At each end of a servo motor's stator stack, an insulating piece must keep the twelve coils off the steel and hold their heads in shape while a needle winds 48 turns of 0.63 mm wire round every tooth. The stack has a 42 mm bore, teeth 5 mm wide with the first at 15°, slots from radius 22.5 to 32 with 2.5 mm mouths, and four 2 mm holes on a 67.6 mm circle at 45°; paper slot liners, 0.25 mm thick, run 3 mm out past its face. Measured from that face, the coil heads rise 8.1 mm at their outer side and 5.8 mm at the inner, a ring-shaped circuit board 65 mm across rests at 9 mm at one end, its cover's skirt comes down through its bore to 8.5 mm, the end shield there reaches in to 7.5 mm with a ring 66.6 mm inside and to 6 mm with a hub 41 mm across, a fixed hub begins at 10 mm at the other end, and the housing's bore is 71 mm; the finished winding is dipped in varnish and baked, and 20,000 pieces are needed a year.

The paper liners run 3 mm out of the stack, so the base is 3 mm thick and they pass right through its slots. A crown on each tooth adds 0.5 mm and rounds the edge the wire bends over.

Two ring flanges hold the coil heads. The outer one is 9 mm high and carries the board. The inner one is 8 mm high and has a gap of 2.9 mm at each slot for the needle. Both are 1.1 mm thick at the root and drafted.

Glass-filled PBT is stiff enough for such thin flanges, insulates, and moulds in an open-and-shut tool parted at the stack face. Four 1.7 mm pegs drop into the stack's holes and place the piece until the coils hold it.

The base is 70.4 mm across, only 0.3 mm a side inside the housing. The gate is therefore on a flat 34.5 mm from the axis, where its stub has 1 mm of room.

The part in CadQuery (millimetres):

```python
"""Coil former. Covers one end of the stack: a base with the stack's slots, a crown on each tooth, and two flanges that keep the coils' heads."""

from math import asin, cos, degrees, radians, sin, tan
import cadquery as cq

DRAFT = 1
STATOR_BORE, SLOTS, FIRST_TOOTH = 42, 12, 15
TOOTH_W, SLOT_R0, SLOT_R1, SLOT_MOUTH = 5, 22.5, 32, 2.5
PEG_PCD = 67.6
PEG_D = 1.7
PEG_L = 2.5
FORMER_D, FORMER_BASE, FORMER_CROWN, FORMER_H, FORMER_WALL, FORMER_PLAY = 70.4, 3, 0.5, 9, 1.1, 0.03  # the liners run through the base: over 3 mm from wire to iron
FORMER_FLAT_R = 34.5  # a flat on the rim keeps the gate's vestige off the housing's bore


def polar(r, angle):
    return r * cos(radians(angle)), r * sin(radians(angle))


def lean(height, angle=DRAFT):
    return height * tan(radians(angle))


SLOT_HALF_ANGLE = 180 / SLOTS


def slot_cutter(inset=0, mouth=SLOT_MOUTH):
    """The slot that lies along +x, between two parallel-sided teeth."""
    r0, r1 = SLOT_R0 + inset, SLOT_R1 - inset
    a0, a1 = (SLOT_HALF_ANGLE - degrees(asin((TOOTH_W / 2 + inset) / r)) for r in (r0, r1))
    return (
        cq.Workplane("XY")
        .moveTo(*polar(r0, -a0))
        .lineTo(*polar(r1, -a1))
        .threePointArc((r1, 0), polar(r1, a1))
        .lineTo(*polar(r0, a0))
        .threePointArc((r0, 0), polar(r0, -a0))
        .close()
        .extrude(FORMER_BASE)
        .edges("|Z").fillet(0.6 - inset)
        .union(
            cq.Workplane("XY")
            .box(4, mouth, FORMER_BASE, centered=(True, True, False))
            .translate((SLOT_R0 - 1, 0, 0))
        )
    )


def around(tool, first):
    """One copy of the tool for each slot or tooth."""
    return (
        cq.Workplane("XY")
        .polarArray(0, first, 360, SLOTS)
        .eachpoint(lambda loc: tool.val().moved(loc))
    )


inner, outer, slope = STATOR_BORE / 2 + 0.3, SLOT_R1 + 0.05, lean(FORMER_H - FORMER_BASE)

body = (
    cq.Workplane("XZ")
    .polyline([
        (inner, 0), (FORMER_D / 2, 0), (FORMER_D / 2, FORMER_BASE), (outer + FORMER_WALL, FORMER_BASE), (outer + FORMER_WALL - slope, FORMER_H),
        (outer + slope, FORMER_H), (outer, FORMER_BASE), (inner + FORMER_WALL, FORMER_BASE), (inner + FORMER_WALL - slope, FORMER_H - 1),
        (inner + slope, FORMER_H - 1), (inner, FORMER_BASE),
    ])
    .close()
    .revolve(360, (0, 0, 0), (0, 1, 0))
)

flat = (
    cq.Workplane("XY")
    .box(FORMER_D, FORMER_BASE, FORMER_BASE, centered=(True, False, False))
    .translate((0, -FORMER_FLAT_R - FORMER_BASE, 0))
)

# the needle's way through the inner flange
needle_ways = (
    cq.Workplane("XY")
    .workplane(offset=FORMER_BASE)
    .polarArray(inner, FIRST_TOOTH - SLOT_HALF_ANGLE, 360, SLOTS)
    .rect(4, SLOT_MOUTH + 0.4)
    .extrude(FORMER_H, taper=-DRAFT)
)

crown = (
    cq.Workplane("XY")
    .box(outer - inner, TOOTH_W - 0.2, FORMER_CROWN, centered=(False, True, False))
    .edges("|X and >Z").fillet(0.4)
    .translate((inner + 0.5, 0, FORMER_BASE))
)

pegs = (
    cq.Workplane("XY")
    .polarArray(PEG_PCD / 2, 45, 360, 4)
    .circle(PEG_D / 2)
    .extrude(-PEG_L)
)

result = (
    body
    .cut(around(slot_cutter(-FORMER_PLAY), FIRST_TOOTH - SLOT_HALF_ANGLE))
    .cut(flat)
    .cut(needle_ways)
    .union(around(crown, FIRST_TOOTH))
    .union(pegs)
)
```
